This pinion carries a hat-shaped wheel on a fixed 1.5 mm hardened pin and drives the third gear of a robot servo. Heights are from the fixed face under it; a second fixed face lies at 5.5 mm, and it needs 0.1 mm of float at each.

The hat's roof lies from 1.1 to 2.5 mm and has a 3.00 mm bore. The hat's own teeth hang well below, at -2.9 mm, and see 20 N at stall. The driven wheel, 9.2 mm away, has 36 teeth, module 0.4, 25 degrees, shift -0.25, from 2.9 to 5.1 mm, and takes 68 N. The ratio is 3.6:1.

Speed is about 540 rpm, in grease. Torque through the hat's bore is 0.15 N m. The servo uses one; we build 50,000 a year.

Two side loads act here, one on the teeth and one far below on the hat, and together they try to tip the gear on its pin. So the bearing uses nearly all of the height: 5.3 mm of bore, 1.53 mm across. The shank is 2.4 mm long and reaches 1.0 mm below the hat's roof for that reason.

With 3.6:1 the pinion has 10 teeth. At 25 degrees and a shift of +0.25 their roots are thick and free of undercut. They are 2.9 mm long and cover the driven wheel's 2.2 mm on both sides.

The material is 42CrMo4, turned, reamed and hobbed, since these few teeth meet 3.6 times as often as the wheel's. The shank is 3.04 mm, 0.04 tight in the hat. Its 0.75 mm wall stands that, and being under the 3.2 mm root diameter, it stays clear of the hob.

The part in CadQuery (millimetres):

```python
"""Second pinion. The shank stands on z = 0, which lies 0.1 mm above the fixed face that the brief's heights count from."""

import math
import cadquery as cq

PINION_BACKLASH = 0.02


class Teeth:
    def __init__(self, module, count, shift, angle=20, topped=0.0, backlash=PINION_BACKLASH):  # pressure angle; turned off the tips
        self.module = module
        self.count = count
        self.shift = shift
        self.angle = angle
        self.topped = topped
        self.backlash = backlash


PINION_2 = Teeth(0.4, 10, 0.25, 25, topped=0.01)
EDGE = 0.1
PRESS = 0.04
PINION_2_FACE = 2.9
WHEEL_2_BORE = 3.0
PINION_2_SHANK = 2.4  # reaches down into the hat, toward the wheel's teeth
END_PIN_D = 1.5
PIN_PLAY = 0.03


def turned(profile):
    """Half a section, from (radius, z) points, to revolve about z."""
    return cq.Workplane("XZ").polyline(profile).close()


def tip_radius(teeth):
    return teeth.module * (teeth.count / 2 + 1 + teeth.shift) - teeth.topped


def tooth_gap(teeth, z):
    """The involute gap of a gear at height z, centred on +x."""
    pressure = math.radians(teeth.angle)
    pitch = teeth.module * teeth.count / 2
    base, root = pitch * math.cos(pressure), pitch - teeth.module * (1.25 - teeth.shift)
    start, end = max(base, root), tip_radius(teeth) + 0.1 * teeth.module
    thickness = teeth.module * (math.pi / 2 + 2 * teeth.shift * math.tan(pressure)) - teeth.backlash

    def flank(radius, side):
        roll = math.acos(min(base / radius, 1))
        angle = math.pi / teeth.count - thickness / (2 * pitch) - (math.tan(pressure) - pressure) + (math.tan(roll) - roll)
        return radius * math.cos(angle), side * radius * math.sin(angle)

    radii = [start + (end - start) * k / 4 for k in range(5)]
    gap = cq.Workplane("XY", origin=(0, 0, z)).moveTo(*flank(root, 1))
    if root < base:
        gap = gap.lineTo(*flank(base, 1))
    gap = (
        gap.spline([flank(r, 1) for r in radii[1:]], includeCurrent=True)
        .lineTo(end + teeth.module, 0)
        .lineTo(*flank(end, -1))
        .spline([flank(r, -1) for r in radii[-2::-1]], includeCurrent=True)
    )
    if root < base:
        gap = gap.lineTo(*flank(root, -1))
    return gap.close()


teeth = PINION_2
face = PINION_2_FACE
shank_d = WHEEL_2_BORE + PRESS
shank_l = PINION_2_SHANK
pin_d = END_PIN_D

hole, shank, tip, top = (pin_d + PIN_PLAY) / 2, shank_d / 2, tip_radius(teeth), shank_l + face
pinion = turned([(hole, 0), (shank - EDGE, 0), (shank, EDGE), (shank, shank_l), (tip, shank_l), (tip, top - EDGE),
                 (tip - EDGE, top), (hole + EDGE, top), (hole, top - EDGE)]).revolve(360, (0, 0, 0), (0, 1, 0))

gap = tooth_gap(teeth, shank_l).extrude(face)
for i in range(teeth.count):
    pinion = pinion.cut(gap.rotate((0, 0, 0), (0, 0, 1), (i + 0.5) * 360 / teeth.count))

result = pinion
```
